Each forelimb of a toy Spinosaurus ends in three fingers, and every finger carries one of these claws. They are for looks only, but children will poke, bend and pull them.

- Seat: an arched notch under the fingertip, 6.1 mm wide with a round roof, about 4 mm long. It is open to the front and below. Behind, its last 1.5 mm or so runs into the finger's hollow, so it has no back wall there, and its roof is whole only over the 2.5 mm of root in front of that.
- The finger is PVC. The claw must not come off in play.
- The notch's axis runs level, 23 mm or more above the floor. The claw must hook downward and stay at least 10 mm clear of the floor.
- No sharp point or edge.
- One shape for all six fingers: 360,000 a year.

With 360,000 a year and one shape for every finger, this is a small multi-cavity moulding. I choose PVC, the finger's own material: it glues well to it, and it gives when bent.

The root is a plain round stub, 6 mm across and 4 mm long. It leaves 0.05 mm of glue gap under the notch's roof. From there the horn bends through slightly more than a right angle and ends 9 mm below the root's axis, so 14 mm remain to the floor.

Its oval sections shrink steadily to a blunt end of 1.2 × 1.6 mm, instead of a point. The rim of that end has a radius of 0.3 mm, because a square one would be a sharp edge. The claw is symmetrical about its upright middle plane, so the mould parts there without slides. The gate sits on the root's underside, which shows only from under the finger. The notch is open there, whereas on the root's end the gate's stub would stand against the back wall that I ask for below.

Glue alone holds the root, and the notch in the brief gives it too little to hold by: about 2.5 mm of the root's 4 mm lies under a whole roof, and no wall backs it when the claw is poked. I therefore ask the arm's designer to end the finger's hollow 3 mm further back. That gives the whole root its roof, and about 1.5 mm of wall behind it. The root's 4 mm suit that notch as they are.

The part in CadQuery (millimetres):

```python
"""Hand claw. X runs forward and Y up, from the root's axis where the horn begins."""

from math import cos, radians, sin
import cadquery as cq

HAND_CLAW = [(0, 0, 0, 3, 3), (2.2, -0.9, 35, 2.8, 2.9), (3.8, -3.4, 65, 2.3, 2.6), (4.3, -6.5, 88, 1.6, 1.9), (4.1, -9, 97, 0.6, 0.8)]
CLAW_SEAT = 4  # length of the root
CLAW_ROUND = 0.3  # radius of the blunt end's rim


def claw(rows):
    sections = []
    for forward, up, lean, deep, wide in rows:
        normal = (cos(radians(lean)), -sin(radians(lean)), 0)
        plane = cq.Plane(origin=(forward, up, 0), xDir=(0, 0, 1), normal=normal)
        sections.append(cq.Workplane(plane).ellipse(wide, deep).val())
    horn = cq.Workplane(obj=cq.Solid.makeLoft(sections))
    root = cq.Solid.extrudeLinear(horn.faces("<X").val(), cq.Vector(-CLAW_SEAT, 0, 0))
    return horn.union(cq.Workplane(obj=root)).faces("%PLANE").faces("<Y").edges().fillet(CLAW_ROUND)


def make_hand_claw():
    return claw(HAND_CLAW)


result = make_hand_claw()
```
